Two loose rings that clamp a 9.525 ±0.127 mm metal tube into a union are driven home by this part, with 10 kN of thrust from about 25 N m on an inch hand spanner. From the end face of the stainless body, the 9/16-20 UN external thread is full between 0.9 and 8.0 mm back, and a hexagon begins 11.6 mm back. Outside that face the first ring, 12.0 mm across and swelling to 12.6 mm, ends at 3.8 mm; the second has a 12.85 mm flange, to be kept central, whose rear slopes 15 degrees from flat, from 6.0 mm at its rim to 6.4 mm at 10.4 mm diameter. The part advances 1.6 mm from there, is undone and remade several times, and is made 3,000 times a year.

Stainless threads gall under 10 kN, and this one must come undone again, so 5 micrometres of silver cover the thread and drive face. The nut is turned from cold-drawn 316 hexagon bar, 17.46 mm across flats for an 11/16 in spanner.

- The wall at the flats is 1.6 mm. The weakest section in the thrust's path, the collar around the 13.0 mm bore, is 97 mm², so 10 kN pulls it with about 103 MPa.
- The thread is 9.6 mm deep with its run-out. The body reaches 7.3 mm in at full travel, which leaves about 1.6 mm of good thread for remakes.
- Behind the thread a plain 13.0 mm bore centres the flange with 0.15 mm of play and leaves the first ring room to swell.
- The drive face slopes at the same 15 degrees as the ring, so they meet over the full 45 mm².
- A 2 mm end wall backs it, inside a 17.1 mm collar. The 9.7 mm opening has a 0.5 mm chamfer for the tube.

The part in FreeCAD (millimetres):

```python
"""Compression nut: the origin is its mouth, 5.8 mm back from the body's end face at finger-tight, and +z points out of the body."""

from math import cos, radians, tan
import FreeCAD as App
import Part
from FreeCAD import Vector

TUBE_BORE = 9.7  # takes 3/8 in tube to ASTM A269, 9.525 +-0.127
ENTRY_CHAMFER = 0.5  # leads the tube into the nut
HEX_BEVEL = 25  # degrees from the face
EDGE = 0.2
COMP_THREAD, COMP_MINOR = 14.288, 13  # 9/16-20 UN, ASME B1.1
NUT_AF, NUT_L, NUT_HEX_L = 17.46, 14.2, 11.2  # 11/16 in spanner
COLLAR_D, COLLAR_CHAMFER = 17.1, 0.5
NUT_THREAD_L = 9.6  # with its run-out; the plain bore behind keeps the loose ferrules in line
NUT_WALL, DRIVE_ANGLE = 2, 15


def taper(large, small, angle):
    """Length of a cone between two diameters, at an angle to its axis."""
    return (large - small) / 2 / tan(radians(angle))


def bevel_length(across_flats, face_d):
    """How far the turned bevel cuts a hexagon's corners back."""
    return taper(across_flats / cos(radians(30)), face_d, 90 - HEX_BEVEL)


NUT_DEPTH = NUT_L - NUT_WALL
DRIVE_L = taper(COMP_MINOR, TUBE_BORE, 90 - DRIVE_ANGLE)


def rim(part, d, z):
    """The circular edge of diameter d at height z."""
    return [e for e in part.Edges if isinstance(e.Curve, Part.Circle)
            and abs(2 * e.Curve.Radius - d) < 0.01 and abs(e.Curve.Center.z - z) < 0.01]


def hexagon(across_flats, face_d, length):
    """Hexagon bar standing on z = 0, its corners bevelled at both ends."""
    corner, bevel = across_flats / 2 / cos(radians(30)), bevel_length(across_flats, face_d)
    points = [App.Rotation(Vector(0, 0, 1), 60 * i).multVec(Vector(corner, 0, 0)) for i in range(6)]
    bar = Part.Face(Part.makePolygon(points + points[:1])).extrude(Vector(0, 0, length))
    outer = 2 * corner - face_d / 2
    profile = Part.makePolygon([
        Vector(0, 0, 0),
        Vector(face_d / 2, 0, 0),
        Vector(outer, 0, 2 * bevel),
        Vector(outer, 0, length - 2 * bevel),
        Vector(face_d / 2, 0, length),
        Vector(0, 0, length),
        Vector(0, 0, 0),
    ])
    turned = Part.Face(profile).revolve(Vector(0, 0, 0), Vector(0, 0, 1), 360)
    return bar.common(turned)


def nut_cavity(thread, minor, thread_l, depth, length):
    """The room in a nut: countersink, thread, guide bore and the tube's opening."""
    countersink = Part.makeCone(thread / 2 + EDGE, thread / 2, EDGE)
    return countersink.multiFuse([
        Part.makeCylinder(thread / 2, thread_l),
        Part.makeCylinder(minor / 2, depth),
        Part.makeCylinder(TUBE_BORE / 2, length),
    ]).removeSplitter()


nut = hexagon(NUT_AF, COLLAR_D, NUT_HEX_L)
nut = nut.fuse(Part.makeCylinder(COLLAR_D / 2, NUT_L - NUT_HEX_L, Vector(0, 0, NUT_HEX_L))).removeSplitter()
nut = nut.cut(nut_cavity(COMP_THREAD, COMP_MINOR, NUT_THREAD_L, NUT_DEPTH - DRIVE_L, NUT_L))
nut = nut.cut(Part.makeCone(COMP_MINOR / 2, TUBE_BORE / 2, DRIVE_L, Vector(0, 0, NUT_DEPTH - DRIVE_L)))
nut = nut.removeSplitter()
nut = nut.makeChamfer(COLLAR_CHAMFER, rim(nut, COLLAR_D, NUT_L))
nut = nut.makeChamfer(ENTRY_CHAMFER, rim(nut, TUBE_BORE, NUT_L))

result = nut
Part.show(result)
```
